One plain bearing is wanted for the larger slow pivots of a submersible: its arm's slew, shoulder, elbow and wrist pitch, and its hatch hinge.

- Pin: stainless steel, 19.95 mm.
- Housing: a 25 mm reamed hole in metal at least 10 mm thick.
- The next part of the joint lies 5 mm from the housing's face and must not rub on it. The bearing also takes side thrust there.
- Working radial load: up to 5 kN, with the arm at full reach. Movement is at most 30 degrees a second, over part of a turn.
- Sea water and sand, no grease; aluminium housings must be kept from touching the steel pin.
- 40 a year.

Sea water rules out greased metal, and bronze would join the pin in corroding the aluminium. Acetal needs no grease, takes up little water and insulates the two metals.

The bush is 9.8 mm deep in the hole, just short of a 10 mm plate, so it can't stand out at the back. The pressure is 5,000/(20 × 9.8) = 26 MPa, acceptable for slow, occasional movement.

Its outside is 25.08 mm, a light press in the reamed hole. The bore is 20.1 mm. Even if it closes by the full 0.08 mm of the press, the pin keeps 0.07 mm. The flange is 34 mm across and 4.6 mm thick: it fills the 5 mm gap but for 0.4 mm, so it spaces the joint and takes the thrust.

At 40 a year it is turned from bar. Chamfers lead it into the hole and the pin into it.

The model, in build123d:

```python
"""Flanged bush."""

import math
from build123d import *

PLATE_T = 10
BUSH_D = 25
BUSH_FLANGE = 4.6
BUSH = [(10.05, 0.2 - PLATE_T, -0.5), (BUSH_D / 2 + 0.04, 0.2 - PLATE_T, -0.8), (BUSH_D / 2 + 0.04, 0), (17, 0), (17, BUSH_FLANGE, -0.5), (10.05, BUSH_FLANGE, -0.5)]


def corners(points):
    """Each corner of a closed outline as one point, the two ends of its chamfer or three points of its arc."""
    spots, out = [Vector(*tuple(p)[:2]) for p in points], []
    for k, at in enumerate(spots):
        size = (*points[k], 0)[2]
        a, b = (spots[k - 1] - at).normalized(), (spots[(k + 1) % len(spots)] - at).normalized()
        if size > 0:
            half = math.radians(a.get_angle(b)) / 2
            out.append([at + a * (size / math.tan(half)), at + (a + b).normalized() * (size / math.sin(half) - size), at + b * (size / math.tan(half))])
        else:
            out.append([at - a * size, at - b * size] if size else [at])
    return out


def outline(points, plane=Plane.XY, margin=0):
    """A sketch through corners, grown all round by a margin."""
    turns = corners(points)
    if sum(a[0].cross(b[0]).Z for a, b in zip(turns, turns[1:] + turns[:1])) < 0:
        turns = [t[::-1] for t in turns[::-1]]
    edges = []
    for turn, following in zip(turns, turns[1:] + turns[:1]):
        if len(turn) > 1:
            edges.append(Edge.make_three_point_arc(*turn) if len(turn) == 3 else Edge.make_line(*turn))
        if (turn[-1] - following[0]).length > 1e-6:
            edges.append(Edge.make_line(turn[-1], following[0]))
    return plane * Face(Wire(edges).offset_2d(margin) if margin else Wire(edges))


def turned(points):
    revolve(outline(points, Plane.XZ), axis=Axis.Z)


with BuildPart() as bush:
    turned(BUSH)

result = bush.part
```
